A gripper's jaw swings up to 50 degrees at every grip on this pivot pin, which is held by two leg plates, each 10 mm thick, with reamed 16 mm eyes, chamfered 0.6 mm where the pin enters, and 32 mm between them. From the first plate's outer face, the jaw's two bronze bushes, bored 16.02 mm, run in the gap from 10 to 42 mm; the second plate ends at 52 mm, followed by a 2 mm shim ring and a standard 16 mm shaft circlip. Clamping and half the load press on the pin with about 2.3 kN, it must stand still while the bushes turn, the hall is dry, and 80 are needed a year.

The pin needs a hard, smooth surface for the bushes and a tough core, so it is turned from 16MnCr5, case-hardened and ground.

- **Diameter:** 15.95 mm where the bushes turn. Taking the force at the middle of a 42 mm span gives 24 N m, or about 61 MPa.
- **Press seat:** the first 7 mm under the head is 16.03 mm, a light press in the 16 mm eye. This keeps the pin from turning and wearing the plates.
- **Head:** 22 mm across and 4 mm high, to stop it against the first plate.
- **Groove:** 15.2 mm in diameter and 1.1 mm wide, starting 54.3 mm under the head. Plates and shim take 54 mm, so the circlip goes in without force.
- **Tip:** 3 mm beyond the groove, with a 1 mm chamfer to find the eyes.

With the circlip off, it is driven out toward its head.

The model, in FreeCAD:

```python
"""Jaw pin. z = 0 lies under the head, on the first plate's outer face, and the shank runs toward -z."""

import FreeCAD as App
import Part
from FreeCAD import Vector

PIN_D = 16
PIN_PLAY = 0.05
LEG_T = 10
LEG_GAP = 32


def spin(*profile):
    """A turned body about z from its half section (radius, z)."""
    points = [Vector(x, 0, z) for x, z in profile]
    face = Part.Face(Part.makePolygon(points + points[:1]))
    return face.revolve(Vector(0, 0, 0), Vector(0, 0, 1), 360)


PIN_HEAD, CLIP_GROOVE, PIN_TIP = (22, 4), (15.2, 1.1), 3  # groove for a circlip DIN 471 16 x 1
PIN_SEAT = (PIN_D + 0.03, 7)
PIN_SHIM = (22, 16.1, 2)  # picked to suit the two leg plates as rolled and painted
JAW_GRIP = LEG_GAP + 2 * LEG_T + PIN_SHIM[2] + 0.3


def headed_pin(grip):
    r, head, high, groove, end = (PIN_D - PIN_PLAY) / 2, PIN_HEAD[0] / 2, PIN_HEAD[1], CLIP_GROOVE[0] / 2, -grip - CLIP_GROOVE[1]
    seat, long = PIN_SEAT[0] / 2, PIN_SEAT[1]
    pin = spin((0, high), (head - 1, high), (head, high - 1), (head, 0), (seat, 0), (seat, -long), (r, -long), (r, -grip),
               (groove, -grip), (groove, end), (r, end), (r, end - PIN_TIP + 1), (r - 1, end - PIN_TIP), (0, end - PIN_TIP))
    # the corner between the head and the seat
    corner = [e for e in pin.Edges if isinstance(e.Curve, Part.Circle)
              and abs(e.Curve.Radius - seat) < 1e-3 and abs(e.Curve.Center.z) < 1e-3]
    return pin.makeFillet(0.5, corner)


result = headed_pin(JAW_GRIP)
Part.show(result)
```
